Near the rod end of a hydraulic cylinder, oil must pass from a pipe beside the barrel into the barrel itself. Use the cylinder's axis and the outer face of its rod gland as datum. The barrel is steel, 80 mm outside, with a 6 mm port 45 mm behind the gland's face. A 10 mm steel pipe arrives parallel to the barrel, 49.5 mm from the axis, and ends 80 mm behind the gland's face; it is to be brazed. The gland's nut, 90 mm across, reaches back to 32 mm, and needs room to turn. Pressure peaks at 230 bar and flow is about 20 L/min. There are four cylinders in a product, so 600 a year.

A block welded to the barrel needs no seal of its own, so S355 flat bar is sawn, milled and drilled. Its underside is a hollow of 40 mm radius that sits on the tube.

It is 36 wide and 50 long, from 88 to 38 mm behind the gland's face, which leaves 6 mm to the nut. The top lies 59 mm from the axis. The pipe's hole, 10.1 mm, then has 4.4 mm of steel both above it and down to the barrel.

Two drillings make the oil way, and neither needs a plug. One 6 mm hole goes in through the pipe's own socket and stops about 5 mm short of the far end. The other comes up from the saddle, over the barrel's port, and meets it. The socket is 9 mm deep for 8 mm of pipe, so the pipe does not bottom before it is brazed.

CAD program (build123d, mm):

```python
"""Port block. z runs along the cylinder's axis toward the gland, and y toward the pipe; z = 0 is the end that takes the pipe, 88 mm behind the gland's face."""

import math
from build123d import *

TUBE_D = 80
BLOCK_W = 36
BLOCK_TOP = 59
PIPE_HEIGHT = 49.5
PIPE_D = 10
PIPE_SEAT = 8
PORT_BLOCK_L, PORT_BLOCK_BACK, ROD_PORT_BACK, OIL_WAY = 50, 38, 45, 6


def bore(at, along, diameter, depth):
    """The room of a drilled hole, with its point."""
    return Plane(origin=at, z_dir=along).location * Solid.revolve(Face(Wire.make_polygon(
        [(0, 0, -1), (diameter / 2, 0, -1), (diameter / 2, 0, depth), (0, 0, depth + 0.3 * diameter)])), 360, Axis.Z)


def saddle_bevel(depth):
    """Its root on the tube, and its edge on the block's side, level with the tube's crown."""
    root = BLOCK_W / 2 - depth
    return Vector(root, math.sqrt((TUBE_D / 2) ** 2 - root**2)), Vector(BLOCK_W / 2, TUBE_D / 2)


PIPE_HOLE = PIPE_D + 0.1  # brazed
PORT_BLOCK_WAY = PORT_BLOCK_L + PORT_BLOCK_BACK - ROD_PORT_BACK
PORT_BLOCK_HOLES = [((0, PIPE_HEIGHT, 0), (0, 0, 1), PIPE_HOLE, PIPE_SEAT + 1), ((0, PIPE_HEIGHT, 0), (0, 0, 1), OIL_WAY, PORT_BLOCK_WAY),
                    ((0, TUBE_D / 2, PORT_BLOCK_WAY), (0, 1, 0), OIL_WAY, PIPE_HEIGHT - TUBE_D / 2)]
length = PORT_BLOCK_L
holes = PORT_BLOCK_HOLES
bevel = 0

with BuildPart() as block:
    with BuildSketch():
        Rectangle(BLOCK_W, BLOCK_TOP, align=(Align.CENTER, Align.MIN))
        Circle(TUBE_D / 2, mode=Mode.SUBTRACT)
        if bevel:
            root, edge = saddle_bevel(bevel)
            groove = Polygon(edge, root, (edge.X, 0), align=None, mode=Mode.SUBTRACT)
            mirror(groove, Plane.YZ, mode=Mode.SUBTRACT)
    extrude(amount=length)
    for hole in holes:
        add(bore(*hole), mode=Mode.SUBTRACT)

result = block.part
```
